The red shell of a firefighting robot needs its left rear corner closed. Coordinates are x from the centre line, y rearward, z from the ground.
- Deck's rear face: ends at x 120, y 452, from z 461 down.
- Panel above: its edge runs from (212, 400, 448.5) over (205, 440, 411) to (120, 452, 461).
- Removable side cover in front: ends at x 275.5, y 392, z 411 and below, and from there up to (212, 400, 448.5).
- A track wheel turns below: axis at y 330, z 175, radius 175, x 178 to 274. Another track swings outboard of x 280.
- Deck and upper panel stay joined to this piece; the side cover comes off.
- Heat, spray, knocks from hoses.

The given edges lie in three flat planes: a side face, a rear face and a small triangle that leads up to the panel above. I make them from one blank of 1.5 mm DC01, laser cut, with two bends. The side face is in the middle, bent to the other two, so no seam runs down the exposed corner. Steel sheet welds readily to the deck and the panel above, and is painted with them.

All three faces meet at (205, 440, 411). Two bends running into one point would tear the sheet, so a relief of 4 mm radius is cut there.

I end the lower edge level at z 356. The track below has its top at about 339 under the front edge and falls away behind it. That is 17 mm straight up, and 16 by the shortest way, square to the track, so at least 16 mm stays free for mud. Outside the paint the side reaches x 276.3, which leaves 3.7 to the swinging track.

CAD program (FreeCAD, mm):

```python
"""Left tail."""

import FreeCAD as App
import Part
from FreeCAD import Vector
from math import atan2, degrees, sqrt, tan

SKIN, SKIN_R, SEAM = 1.5, 1.5, 0.04  # painted sheet, its bend radius, half a weld gap
TAIL_TOP = (120, 452, 461)
WING_X, WING_Z, HEM_Z, RIDGE_X, RIDGE_Z, RIDGE_REAR_Y = 275.5, 411, 356, 157, 481, 195
WING_REAR_Y, WING_HEM_Y, WING_PEAK, TAIL_CORNER = 392, -274, (212, 400), (205, 440)


def normal(facet):
    corners = [Vector(*c) for c in facet]
    return sum((a.cross(b) for a, b in zip(corners, corners[1:] + corners[:1])), Vector()).normalize()


def on(facet, x=None, y=None, z=None):
    """The point of a facet's plane that has two given coordinates."""
    n, given = tuple(normal(facet)), (x, y, z)
    free = given.index(None)
    value = facet[0][free] - sum(n[k] * (given[k] - facet[0][k]) for k in range(3) if k != free) / n[free]
    return tuple(value if v is None else v for v in given)


def other_side(point):
    return (-point[0], point[1], point[2])


def sides(facet):
    return list(zip(facet, facet[1:] + facet[:1]))


def direction(a, b):
    return (Vector(*b) - Vector(*a)).normalize()


def fold_sheet(facets, folds, neighbours=(), relief=4):
    """Makes facets and the outward bends between the pairs in folds. Other shared sides are weld seams; a corner of three facets is relieved."""
    across = {(b, a): facet for facet in (*neighbours, *facets) for a, b in sides(facet)}
    bent = {pair for i, j in folds for pair in ((facets[i], facets[j]), (facets[j], facets[i]))}
    crowded = {c for facet in facets for c in facet if sum(c in other for other in facets) > 2}
    rims, solids = {}, []

    def crease(facet, a, b):
        n, m = normal(facet), normal(across[a, b])
        return atan2(n.cross(m).dot(direction(a, b)), n.dot(m))

    def setback(facet, a, b):
        if (a, b) not in across:
            return 0
        angle, folded = crease(facet, a, b), (facet, across[a, b]) in bent
        return tan(abs(angle) / 2) * (SKIN * (angle < 0) + SKIN_R * folded) + (0 if folded else SEAM)

    for facet in facets:
        n = normal(facet)
        lines = []
        for a, b in sides(facet):
            way = direction(a, b)
            lines.append((Vector(*a) + n.cross(way) * setback(facet, a, b), way))
        arcs, starts, ends = {}, [], []
        for corner, (p, u), (q, v) in zip(facet, lines[-1:] + lines, lines):
            if corner in crowded:
                # relief arc from the side before the corner to the side after it
                centre = Vector(*corner)
                foot = p + u * (centre - p).dot(u)
                end = foot - u * sqrt(relief**2 - (foot - centre).Length**2)
                start = q + v * sqrt(relief**2 - (q - centre).Length**2)
                middle = centre + ((start + end) * 0.5 - centre).normalize() * relief
                arcs[corner] = Part.Arc(end, middle, start).toShape()
            else:
                start = end = p + u * ((q - p).cross(v).dot(n) / u.cross(v).dot(n))
            starts.append(start)
            ends.append(end)
        edges = []
        for (a, b), start, end in zip(sides(facet), starts, ends[1:] + ends[:1]):
            rims[a, b] = (start, end)
            edges.append(Part.LineSegment(start, end).toShape())
            if b in arcs:
                edges.append(arcs[b])
        flat = Part.Face(Part.Wire(edges))
        solids.append(flat.extrude(n * SKIN))

    for i, j in folds:
        a, b = next(side for side in sides(facets[i]) if across.get(side) == facets[j])
        way, n, angle = direction(a, b), normal(facets[i]), crease(facets[i], a, b)
        spans = [sorted((p - Vector(*a)).dot(way) for p in rims[side]) for side in ((a, b), (b, a))]
        edge = Vector(*a) + n.cross(way) * setback(facets[i], a, b)
        p = edge + way * max(spans[0][0], spans[1][0])
        q = edge + way * min(spans[0][1], spans[1][1])
        section = Part.Face(Part.makePolygon([p, q, q + n * SKIN, p + n * SKIN, p]))
        solids.append(section.revolve(p - n * SKIN_R, way, degrees(angle)))
    return solids[0].fuse(solids[1:], 1e-4).removeSplitter()


def spanning(front, rear):
    """A facet across the centre line."""
    return (other_side(front), front, rear, other_side(rear))


WING_SLOPE = ((RIDGE_X, 0, RIDGE_Z), (WING_X, 0, WING_Z), (WING_X, 1, WING_Z))
RIDGE_REAR, PEAK = (RIDGE_X, RIDGE_REAR_Y, RIDGE_Z), on(WING_SLOPE, *WING_PEAK)
WING_REAR = (WING_X, WING_REAR_Y, WING_Z)
WING_HEM, REAR_HEM = (WING_X, WING_HEM_Y, HEM_Z), (WING_X, WING_REAR_Y, HEM_Z)
CORNER_TOP, CORNER_HEM, TAIL_HEM = (*TAIL_CORNER, WING_Z), (*TAIL_CORNER, HEM_Z), (*TAIL_TOP[:2], HEM_Z)
DECK = [spanning(TAIL_TOP, TAIL_HEM)]
WING = [(WING_REAR, PEAK, RIDGE_REAR), (WING_HEM, REAR_HEM, WING_REAR)]
HAUNCH = [(PEAK, CORNER_TOP, TAIL_TOP)]
TAIL = [(WING_REAR, REAR_HEM, CORNER_HEM, CORNER_TOP), (CORNER_TOP, CORNER_HEM, TAIL_HEM, TAIL_TOP), (PEAK, WING_REAR, CORNER_TOP)]
SHELL = [*DECK, *WING, *HAUNCH]

result = fold_sheet(TAIL, [(0, 2), (0, 1)], SHELL)
Part.show(result)
```
